We support a rolled hull plate near its high edges while a coil heats its upper side. The plate's underside is a cylinder of 1,765 mm radius. Where this support touches it, it slopes at 27° and stands 37 mm above the top of a stack of oak blocks.

The top block is 390 mm long and 260 mm wide, and in plan its length lies 19° askew to the direction of the slope. Its centre is 156 mm outward from the middle of the contact line, which puts that point 50 mm in from the block's inner edge, both measured level in the direction of the slope. Two such supports stand on opposite sides of the plate, and each takes about 1 kN.

Nothing is bolted: the crew sets the supports by hand, and they must neither slide nor mark the plate, nor heat up in the coil's field. Ten a year.

A flat slope touches a cylinder along one line, so the top face is cut at the plate's own 27° there, and the plate curves away from it on both sides. At the contact line the wedge is 37 mm high, as the stack requires.

Following the slope down, I stop where the wood is still 10 mm thick, because a sharper toe would split. That puts the toe 54 mm from the contact, 4 mm beyond the block at mid-width. As the block lies askew, 46 mm of the 260 mm contact line overhangs its side at one end. That is under a fifth of the load, on oak 37 mm thick, and the middle of the load stays well over the block. With a sole of 390 x 260 mm, like the block's, the heel comes to 209 mm.

Oak stays cool in the coil's field and does not scratch. It also grips: the 27° is shared between the plate's face and the sole, so each needs a friction of only about tan 13.5° = 0.24. The piece is sawn from a bevelled baulk, weighs about 8 kg and is painted.

The model, in CadQuery:

```python
"""Steep wedge."""

import math
import cadquery as cq

PLATE = 20
HULL_R = 1750
HULL_T = 15
HULL_LOW = (40, 230, 240)
TIMBER = (390, 260, 180)


def polar(r, angle):
    return r * math.cos(math.radians(angle)), r * math.sin(math.radians(angle))


WEDGES = {"Steep wedge": (27, 2), "Flat wedge": (19, 1)}  # slope, and the blocks under it


def wedge_height(name):
    """Where the plate touches it."""
    slope, blocks = WEDGES[name]
    return HULL_LOW[2] + HULL_R - polar(HULL_R + HULL_T, slope)[0] - PLATE - blocks * TIMBER[2]


def wedge_section(name):
    half, rise = wedge_half(name), math.tan(math.radians(WEDGES[name][0]))
    return [(x, z) for x, order in ((-half, -1), (TIMBER[0] - half, 1)) for z in (0, wedge_height(name) + x * rise)[::order]]


def make_wedge(name):
    return cq.Workplane("XZ").polyline(wedge_section(name)).close().extrude(TIMBER[1] / 2, both=True)


def wedge_half(name):
    """From its toe, 10 high, to where the plate touches it."""
    return (wedge_height(name) - 10) / math.tan(math.radians(WEDGES[name][0]))


result = make_wedge("Steep wedge")
```
